- Cover for the small gearbox that drives a vacuum robot's brush roller.
- Datum: the roller's axis and the gear case's mounting face; x forward, y up, z outward, mm.
- The ABS case ends at z 9. Its outline is two round-ended bands: 25.2 wide from (0, 0) to (3.5, 19.7), and 26.4 wide from there to (29.2, 28). At the rim, its inside runs 1.7 within this outline.
- Screw bosses with 1.76 pilots stand at (14, 39), (-12.5, 12) and (15, 9.3).
- Steel pins, 2 across, at (3.5, 19.7) and (16.3, 23.9) end at z 10 and need support there. Their gears end at z 8 and 8.1.
- The output gear at (0, 0) ends at z 8. Its 4 mm acetal stub, which runs on to z 10.4, needs a bearing.
- 1,200 rpm at the output; up to 28 N on the first pin, shared with the case.
- Hair and dust outside.

The output gear's stub turns in this part at 1,200 rpm, a rubbing speed of 0.25 m/s. Plain nylon is a fair bearing for acetal at that speed, so the lid is PA6 and the stub runs in a 4.2 hole without a bush. If that hole went right through the plate, the ring of 0.1 round the stub would let dust and fine hair into the bearing and the gears. So the hole is blind: it stops at z 11, 0.6 beyond the stub's end, under a boss 7 across that ends at z 11.8.

It is a flat plate, 1.8 thick, ending at z 10.8. The two pins enter blind 2.05 holes that stop at z 10.3, so 0.5 of plate keeps them in and the dirt out. Such pins may be 0.25 over length, and in a hole that stopped at z 10 one of those would hold the lid off the case by as much. Low bosses bring the support down to z 8.3. They lengthen the hold on a pin of nominal length to 1.7, chamfer included, and leave 0.2 to 0.3 free above the gears; with the gaps below them, their end play is 0.4 to 0.5.

A lip 0.7 deep fits inside the case wall with 0.1 to spare; it closes the joint. The pins, with only 0.02 to spare all round, place the bearing holes. Three ears take 2.2 mm screws. Chamfers at the holes help the lid over three shafts at once.

The part in OpenSCAD (millimetres):

```openscad
// Roller gear lid.

$fn = 96;

THIN_WALL = 1.8;
FINE = 0.6;
SMALL_CLEAR = 2.5;
SMALL_BOSS = 4.8;
LEAD_IN = 0.4;  // chamfer of bores and seats
PINION = 14;
SPUR = 40;
MODULE = 0.5;
STAGE = MODULE * (PINION + SPUR) / 2;
IDLER_ANGLE = 80;
TRAIN_ANGLE = 18;
LID_SCREWS = [[14, 39], [-12.5, 12], [15, 9.3]];
GEARBOX_DEPTH = 9;
eps = 0.01;

function polar(r, angle, at = [0, 0]) = at + r * [cos(angle), sin(angle)];

IDLER = polar(MODULE * SPUR, IDLER_ANGLE);
ROLLER_STAGE = polar(STAGE, TRAIN_ANGLE, IDLER);
ROLLER_MOTOR = polar(STAGE, TRAIN_ANGLE, ROLLER_STAGE);

module discs(d, centres = [[0, 0]]) {
    for (c = centres)
        translate(c) circle(d = d);
}

// A round-ended slot between the centres a and b.
module bar(a, b, width) {
    translate(a)
        rotate(atan2(b[1] - a[1], b[0] - a[0]))
            hull() {
                circle(d = width);
                translate([norm(b - a), 0]) circle(d = width);
            }
}

module prism(start, end) {
    translate([0, 0, start]) linear_extrude(end - start) children();
}

// Chamfers on bores whose mouths lie at this height and that run on upward.
module lead_in(d, centres, mouth) {
    for (c = centres)
        translate([c[0], c[1], mouth - eps])
            cylinder(h = LEAD_IN + eps, r1 = d / 2 + LEAD_IN + eps, r2 = d / 2);
}

module gearbox_plan(by = 0) {
    bar([0, 0], IDLER, 25.2 + 2 * by);
    bar(IDLER, ROLLER_MOTOR, 26.4 + 2 * by);
}

module gearbox_ear_plan(by = 0) {
    inward = [[15, 33], [-7, 11], [10, 10]];
    gearbox_plan(by);
    for (i = [0 : len(LID_SCREWS) - 1])
        bar(LID_SCREWS[i], inward[i], SMALL_BOSS + 0.4 + 2 * by);
}

difference() {
    union() {
        prism(GEARBOX_DEPTH, GEARBOX_DEPTH + THIN_WALL)
            gearbox_ear_plan(-0.1);

        prism(GEARBOX_DEPTH - 0.7, GEARBOX_DEPTH + eps) {
            discs(4.6, [IDLER, ROLLER_STAGE]);
            discs(9);

            // lip inside the case's wall
            difference() {
                gearbox_plan(-1.8);
                gearbox_plan(-2.9);
            }
        }

        // closes the stub's bearing against hair and dust
        translate([0, 0, GEARBOX_DEPTH + THIN_WALL - eps])
            cylinder(h = 1 + eps, d1 = 7, d2 = 7 - 2 * tan(FINE));
    }

    // the pins may be 0.25 over length
    prism(0, GEARBOX_DEPTH + 1.3)
        discs(2.05, [IDLER, ROLLER_STAGE]);
    lead_in(2.05, [IDLER, ROLLER_STAGE], GEARBOX_DEPTH - 0.7);
    lead_in(4.2, [[0, 0]], GEARBOX_DEPTH - 0.7);
    prism(0, GEARBOX_DEPTH + 2)
        discs(4.2);
    prism(0, GEARBOX_DEPTH + THIN_WALL + eps)
        discs(SMALL_CLEAR, LID_SCREWS);
}
```
